Plugs lie on top of the battery in a combat robot. In a hit they could dent its soft cells, so a guard goes between them.

Measured in mm from the middle of the battery's top, x along it, y across:
- Battery top: 137 x 39, flat.
- The heaviest plug lies on the guard from x = 37.5 to 74.5 and y = -23.5 to -2.5, so it overhangs the battery's corner.
- Two straps, 25 wide, cross over the guard at x = -29 and 24 and hold it down. Their buckles are 31 wide and sit at the battery's -y side.
- Height to spare under the robot's lid: 1.
- It must not conduct, and comes off with every battery change.
- One a year.

With 1 mm of height to spare, the guard has to be a thin sheet that is tough and insulates. Polycarbonate 0.5 mm thick does both, and bends in a hit where a brittle plastic would crack. It is cut by laser, and the straps hold it, so it needs no holes.

The main area repeats the battery's top, 137 x 39 mm. At one corner a tab of 34 x 26 mm widens it, 6 mm past the battery's end and 5 mm past its side. There the heavy plug overhangs, and without the tab its edge could work down beside the sheet and into the cells.

The tab begins at x = 40.5 mm. The nearer buckle ends at 39.5 mm, so the two do not meet. All outer corners are rounded by 1 mm.

The part in CadQuery (millimetres):

```python
"""Battery guard."""

import cadquery as cq

PACK_T = 39
PACK_L = 137
GUARD_T = 0.5  # a sheet on the pack, under the straps, keeps the plugs off the cells
GUARD_TAB_L, GUARD_TAB_W, GUARD_TAB_AT = 34, 26, (57.5, -11.5)  # it is wider under the heaviest plug

sheet = cq.Workplane("XY").rect(PACK_L, PACK_T).extrude(GUARD_T).edges("|Z").fillet(1)
tab = (
    cq.Workplane("XY")
    .center(*GUARD_TAB_AT)
    .rect(GUARD_TAB_L, GUARD_TAB_W)
    .extrude(GUARD_T)
    .edges("|Z")
    .fillet(1)
)

result = sheet.union(tab, clean=True)
```
